Two thin wells reach into the pipe of a thermal gas meter. Please design the head that carries them and shuts the gas off from the hollow stem above. Heights are from the pipe's axis.

- **Stem, 316L:** a flat facing down at 39 mm, with a 12 mm bore above it.
- **Branch round the head:** 19.4 mm bore from 19.7 mm up to that flat. Stem and branch are welded through their full wall at 36 mm, and purge gas must reach the root.
- **Wells, 316L tube:** 3 mm outside, 2.5 mm bore, 3.25 mm either side of the axis across the flow, from -2 to 24 mm.
- **From above:** a 2.4 mm sensing element slides into each well, then a 2.4 mm ceramic wire guide fills 24 to 41 mm.

The gas side sees 24 bar at proof and -40 to 120 °C. It may not rust or depend on a seal that ages. We build 1,500 a year.

Gas pushes the head upward with 2.4 MPa × π/4 × 15² = 424 N. I therefore seat its shoulder against the stem's flat from below, where pressure presses the joint together. The gas joints are laser welds, so the head is 316L like the stem and wells. It is turned from bar, since everything but the two drilled holes is round.

The body is 15 mm across, which leaves 2.2 mm all round for purge gas to reach the root of the branch weld. A pilot 11.9 mm across and 2 mm high centres it in the stem.

The body hangs 17 mm down, so the wells stand 24 mm free. Held at the stem's flat they would be 41 mm free and far easier to shake.

Each hole is 2.5 mm, the same as the well's bore, so an element meets no step on its way down. A seat 3.1 mm across and 2 mm deep stops the tube and leaves 0.05 mm a side for welding. Between the seats 3.4 mm of metal remains.

The part in CadQuery (millimetres):

```python
"""Sensor head, upright as fitted; z = 0 is its lower face, 22 mm above the pipe's axis."""

import cadquery as cq

BOSS_TOP = 36
SEAM_RELIEF = 3
STEM_BORE = 12
HEAD_D, HEAD_PILOT, HEAD_Z = 15, 2, 22
WELL_HOLE = 3.1
WELL_BORE = 2.5
WELL_SEAT = 2
WELL_Y = 3.25
HEAD_T = BOSS_TOP + SEAM_RELIEF - HEAD_Z
SIDES = (-1, 1)

head = (
    cq.Workplane("XY")
    .circle(HEAD_D / 2)
    .extrude(HEAD_T)
    .faces(">Z")
    .workplane()
    .circle(STEM_BORE / 2 - 0.05)
    .extrude(HEAD_PILOT)
    .faces("<Z")
    .workplane(origin=(0, 0, 0))
    .pushPoints([(0, side * WELL_Y) for side in SIDES])
    .cboreHole(WELL_BORE, WELL_HOLE, WELL_SEAT)
)

result = head
```
